A strut holds up the brush pivot of a small tracked robot and pulls on the left shoulder of its bow; this part joins the two. With x from the centreline, y aft from midway between the axles and z from the ground, the strut is a 20 mm square tube. It comes from (117, -565, 214) and ends at (168, -385, 468), with a 5.5 cross hole 14 from its end. The hull has a panel seam at (150, -355). Its side is upright up to z 460, then a belt slopes inward at 45°. Aft of the seam both follow a curve of radius 520, which at the seam runs at 43° to the centreline. Ahead of it the belt curves on at radius 205.5, but the side below runs flat at 22° to the centreline, which leaves a level shelf at z 460. M4 holes through skin and rib lie on the belt, 23 in from its foot, at 21 aft and 23 ahead of the seam, and on the side 20 aft of it at z 442. The deck tiles begin 38 in from the belt's foot and must lift freely. The pull is 200 N steadily and 400 N in jolts, outdoors to -15 °C. Five a year.

The seat has to match the hull's side and its sloping belt at once, while the socket points along a skewed strut. Printing gives that shape in one piece, so I use solid PETG with support.

A pad 6 mm thick and 60 wide straddles the seam and spreads the pull over three M4 bolts. A ridge ties the socket to it. The socket is 30 square outside with a 20.3 bore, 26 deep, and its mouth is chamfered so the tube enters easily.

One M5 bolt crosses tube and socket. It bears on two walls of 4.85 mm, so a jolt gives 400 / (2 x 4.85 x 5) = 8 MPa, and the steady pull half of that, which keeps creep low.

On the belt the pad would run out to a feather edge. I end it in an upright land of 2 mm, outboard of the deck tiles.

CAD program (OpenSCAD, mm):

```openscad
// Left strut bracket.

$fn = 96;

HALF = 290;  // half width
DECK = 500;  // heights of the creases
KNUCKLE = 460;
BELLY = 277;
BOW_R = 520;  // each side curves in from y = 0 and runs into the round nose
BOW_ANGLE = 43;
FACET_ANGLE = 22;  // the facets beside the flat bow face
SKIN = 3;
SCREW_HIGH = 445;
SOCKET = 32;
SOCKET_BORE = 20.3;
LEAD_IN = 1;
PIVOT_Y = -565;
PIVOT_Z = 214;
CHEEK_OUT = 104;
EYE_W = 26;
STRUT_TOP = [168, -385, 468];
STRUT_BOLT = 14;
BRACKET_LAND = 2;  // upright, where a strut bracket's top runs out on the belt
CLEAR_M4 = 4.5;
CLEAR_M5 = 5.5;

NOSE_R = BOW_R - (BOW_R - HALF) / cos(BOW_ANGLE);
NOSE_Y = -(BOW_R - NOSE_R) * sin(BOW_ANGLE);
BOW_ARC = BOW_R * BOW_ANGLE * PI / 180;
UNDER_DECK = DECK - SKIN;
STRUT_FOOT = [CHEEK_OUT + EYE_W / 2, PIVOT_Y, PIVOT_Z];
STRUT_END = round(norm(STRUT_TOP - STRUT_FOOT));
STRUT_WAY = (STRUT_TOP - STRUT_FOOT) / norm(STRUT_TOP - STRUT_FOOT);
SEAM = [HALF - BOW_R + BOW_R * cos(BOW_ANGLE), -BOW_R * sin(BOW_ANGLE)];

ARC_STEP = 0.5;  // degrees between the points of the hull's outline
eps = 0.01;
mouth = STRUT_END - 26;

// On the hull's left outline, so far ahead of y = 0: x points outward and y aft.
module station(girth) {
    if (girth <= BOW_ARC)
        translate([HALF - BOW_R, 0, 0])
            rotate([0, 0, -girth / BOW_R * 180 / PI])
                translate([BOW_R, 0, 0]) children();
    else
        translate([0, NOSE_Y, 0])
            rotate([0, 0, -BOW_ANGLE - (girth - BOW_ARC) / NOSE_R * 180 / PI])
                translate([NOSE_R, 0, 0]) children();
}

module side_spot(girth, z) {
    station(girth) translate([0, 0, z]) rotate([0, 90, 0]) children();
}

module belt_spot(girth, rise) {
    station(girth) translate([-rise, 0, KNUCKLE + rise]) rotate([0, 45, 0]) children();
}

// Along the strut: z runs from its foot to its top.
module strut() {
    translate(STRUT_FOOT)
        rotate([-atan2(STRUT_WAY.y, STRUT_WAY.z), 0, 0])
            rotate([0, asin(STRUT_WAY.x), 0]) children();
}

module bracket_bolts() {
    belt_spot(BOW_ARC - 21, 23) children();
    belt_spot(BOW_ARC + 23, 23) children();
    side_spot(BOW_ARC - 20, SCREW_HIGH - 3) children();
}

module rounded(r) {
    offset(r = r) offset(delta = -r) children();
}

// Chamfers the mouth of a socket.
module lead_in() {
    width = SOCKET_BORE + 2 * LEAD_IN + 1;
    taper = 2 * LEAD_IN + 0.5;
    hull() {
        translate([-width / 2, -width / 2, -2 * LEAD_IN])
            cube([width, width, 4 * LEAD_IN - taper]);
        translate([0, 0, 2 * LEAD_IN - taper])
            linear_extrude(taper, scale = (width - 2 * taper) / width)
                square(width, center = true);
    }
}

// The left half of the bow's outline from above, so far inside the sides.
module plan(inset) {
    side_r = BOW_R - inset;
    nose_r = NOSE_R - inset;
    polygon(concat(
        [[0, 0]],
        [for (a = [0 : ARC_STEP : BOW_ANGLE])
            [HALF - BOW_R + side_r * cos(a), -side_r * sin(a)]],
        [for (a = [BOW_ANGLE + ARC_STEP : ARC_STEP : 90])
            [nose_r * cos(a), NOSE_Y - nose_r * sin(a)]]
    ));
}

module plan_slab(inset, from, to) {
    translate([0, 0, from]) linear_extrude(to - from) plan(inset);
}

function facet(x, y) = SEAM + [
    x * cos(FACET_ANGLE) + y * sin(FACET_ANGLE),
    y * cos(FACET_ANGLE) - x * sin(FACET_ANGLE)
];

module bow_outline(inset) {
    back = facet(-inset, 60);
    front = facet(-inset, -120);
    polygon([[0, back.y], back, front, [0, front.y]]);
}

// The left of the bow as one solid, so far inside its skin, or outside it if negative;
// the bracket's pad lies between two of these.
module bow(inset) {
    top = DECK - min(inset, 0);
    rim = top - KNUCKLE + inset * tan(22.5);
    hull() {
        plan_slab(inset, BELLY, top - rim);
        plan_slab(inset + rim, top, top + eps);
    }
    translate([0, 0, BELLY])
        linear_extrude(KNUCKLE - inset - BELLY) bow_outline(inset);
}

module pad() {
    intersection() {
        bow(-6);
        station(BOW_ARC) rotate([90, 0, 90])
            translate([0, 0, -60]) linear_extrude(100)
                rounded(9) translate([-30, KNUCKLE - 28])
                    square([60, UNDER_DECK - KNUCKLE + 28]);
    }
}

module ridge() {
    outline = [[-33, 490], [-24, 502], [8, 495], [40, 476], [36, 452], [0, 436], [-10, 450]];
    station(BOW_ARC) rotate([90, 0, 0])
        translate([0, 0, -12]) linear_extrude(28)
            rounded(3) polygon(outline);
}

module socket() {
    strut() translate([0, 0, mouth]) linear_extrude(STRUT_END + 8 - mouth)
        rounded(4) square(SOCKET - 2, center = true);
}

// Room for the strut bolt's head and nut, on either side of the socket.
module bolt_room() {
    strut() translate([0, 0, STRUT_END - STRUT_BOLT])
        for (way = [-90, 90])
            rotate([0, way, 0])
                translate([0, 0, SOCKET / 2 - 1 - eps]) cylinder(d = 12, h = 30 + eps);
}

module left_strut_bracket() {
    difference() {
        union() {
            difference() {
                union() {
                    pad();
                    ridge();
                }
                bolt_room();
            }
            socket();
        }
        bow(-0.05);
        plan_slab(UNDER_DECK - KNUCKLE - BRACKET_LAND, KNUCKLE, DECK);
        strut() {
            translate([0, 0, mouth]) lead_in();
            translate([-SOCKET_BORE / 2, -SOCKET_BORE / 2, mouth - 30])
                cube([SOCKET_BORE, SOCKET_BORE, STRUT_END - mouth + 30]);
            translate([-SOCKET / 2 - 1, 0, STRUT_END - STRUT_BOLT])
                rotate([0, 90, 0]) cylinder(d = CLEAR_M5, h = SOCKET + 1);
        }
        bracket_bolts() translate([0, 0, -2]) cylinder(d = CLEAR_M4, h = 9);
    }
}

left_strut_bracket();
```
